- One sheet of a two-phase stepper motor's stator; 62 go into each motor, 310,000 a year.
- The stack guides the flux, is the motor's outer frame, and centres both end bells by its bore.
- Rotor: 47 mm across, 50 teeth 1.2 mm wide, air gap 0.07 mm a side. One full step is 1.8 degrees.
- Winding: eight equal coils of 1 mm wire, four to a phase, wound in place over a 1.2 mm liner. Each fills the radii from 30 to 35.5 mm.
- Outside: within 86 mm square. Four M6 bolts on a 69.5 mm square, with 10 mm heads, must pass its corners.
- Four M4 clamp screws run through it on a 91 mm circle, 57.7 degrees from the centre plane and every 90 degrees.
- The flux alternates at up to 1,775 Hz.

At 1,775 Hz solid iron would heat from eddy currents, so the stator is built of 0.5 mm electrical steel, stamped in a progressive die.

Eight poles stand 45 degrees apart, which is 6.25 rotor pitches. Neighbouring poles are thus a quarter pitch out, and that gives the 1.8 degree step. Each shoe has six teeth at the rotor's own 7.2 degree pitch, separated by round notches. A slot mouth of about 2.5 mm lets the wire in.

The poles are 8.5 mm wide. The flux splits behind them, so each side needs 4.25 mm of iron. Slot floors at 37 mm leave 5.8 mm, and 5.1 mm inside the screw holes. The corners are relieved with a hollow radius for the M6 heads.

Four half-sheared pegs, 2.5 mm across and 0.25 mm high, lock each sheet to the next. The bore is honed to 47.14 H6 in the finished stack, since stamped edges alone would not hold the gap. A die made to the honed size would leave nothing to hone, so the bore is stamped at 46.98 mm, which leaves 0.08 mm a side.

The model, in CadQuery:

```python
"""Stator lamination."""

import math
import cadquery as cq

SIDE = 85.85
RELIEF, RELIEF_R, EDGE_R = 28.6, 6.5, 4  # the corners are relieved for the mounting bolts
TIE_R, TIE_ANGLE = 45.5, 57.7
M4_CLEAR = 4.5
SHEET_T = 0.5
STATOR_INSET = 0.15  # the stack lies flush with the drafted bells
ROTOR_D = 47
AIR_GAP, GAP_STOCK = 0.07, 0.08  # the gap as honed, and the stock for honing, a side
POLES, POLE_TEETH, POLE_TOOTH_PITCH, TOOTH_W = 8, 6, 7.2, 1.2  # the teeth have the rotor's pitch
POLE_W, SHOE_BACK, SLOT_FLOOR, SLOT_R = 8.5, 26.3, 37, 0.6
PEG_D, PEG_H = 2.5, 0.25  # half-sheared pegs interlock the sheets
STATOR_PEG_R, STATOR_PEG_ANGLE = 42, 28
BORE_D = ROTOR_D + 2 * AIR_GAP  # as honed; teeth and shoes are laid out on it
STAMPED_BORE_D = BORE_D - 2 * GAP_STOCK
POLE_STEP = 360 / POLES
NOTCH_D = math.radians(POLE_TOOTH_PITCH) * BORE_D / 2 - TOOTH_W
SHOE_W = BORE_D * math.sin(math.radians(POLE_TOOTH_PITCH * (POLE_TEETH - 1) / 2) + TOOTH_W / BORE_D)


def polar(radius, angle):
    return radius * math.cos(math.radians(angle)), radius * math.sin(math.radians(angle))


def four(radius, angle):
    return [polar(radius, angle + 90 * k) for k in range(4)]


def turned(point, angle):
    (x, y), (c, s) = point, polar(1, angle)
    return x * c - y * s, x * s + y * c


def tan(angle):
    return math.tan(math.radians(angle))


TIES = four(TIE_R, TIE_ANGLE)
STATOR_PEGS = four(STATOR_PEG_R, STATOR_PEG_ANGLE)
NOTCHES = [polar(BORE_D / 2, POLE_STEP * p + POLE_TOOTH_PITCH * (k - (POLE_TEETH - 2) / 2)) for p in range(POLES) for k in range(POLE_TEETH - 1)]


def relieved(inset=0.0):
    """The body, a square sheet with relieved corners, set in by inset."""
    length, width = SIDE - 2 * inset, 2 * (RELIEF - inset)
    return (
        cq.Workplane("XY")
        .rect(length, width)
        .extrude(SHEET_T)
        .union(cq.Workplane("XY").rect(width, length).extrude(SHEET_T))
        .edges("|Z")
        .edges(cq.selectors.BoxSelector((-RELIEF, -RELIEF, -1), (RELIEF, RELIEF, SHEET_T + 1)))
        .fillet(RELIEF_R + inset)
        .edges("|Z and (<X or >X or <Y or >Y)")
        .fillet(EDGE_R - inset)
    )


def mirrored_in_slot(points):
    """The same points on the next pole's side of the slot, in the opposite order."""
    return [turned((x, -y), POLE_STEP) for x, y in reversed(points)]


def slot_points():
    """The slot between the pole on x and the next one; its mouth reaches into the bore."""
    side = [(BORE_D / 2 - 3, SHOE_W / 2), (SHOE_BACK, SHOE_W / 2), (SHOE_BACK, POLE_W / 2), (SLOT_FLOOR, POLE_W / 2)]
    return side + [(SLOT_FLOOR, SLOT_FLOOR * tan(POLE_STEP / 2))] + mirrored_in_slot(side)


def interlock(sheet, pegs):
    """A lamination with its half-sheared pegs: a pit below each, which takes the peg of the sheet before."""
    points = cq.Workplane("XY").pushPoints(pegs)
    return (
        sheet
        .union(points.circle(PEG_D / 2).extrude(SHEET_T + PEG_H))
        .cut(cq.Workplane("XY").pushPoints(pegs).circle(PEG_D / 2).extrude(PEG_H))
    )


# all the slot's corners are rounded but the two in the bore
slot = (
    cq.Workplane("XY")
    .polyline(slot_points())
    .close()
    .extrude(SHEET_T)
    .edges("|Z")
    .filter(lambda e: math.hypot(e.Center().x, e.Center().y) > BORE_D / 2)
    .fillet(SLOT_R)
)

sheet = relieved(STATOR_INSET).cut(cq.Workplane("XY").circle(STAMPED_BORE_D / 2).extrude(SHEET_T))
for p in range(POLES):
    sheet = sheet.cut(slot.rotate((0, 0, 0), (0, 0, 1), POLE_STEP * p))
sheet = (
    sheet
    .cut(cq.Workplane("XY").pushPoints(NOTCHES).circle(NOTCH_D / 2).extrude(SHEET_T))
    .cut(cq.Workplane("XY").pushPoints(TIES).circle(M4_CLEAR / 2).extrude(SHEET_T))
)

result = interlock(sheet, STATOR_PEGS)
```
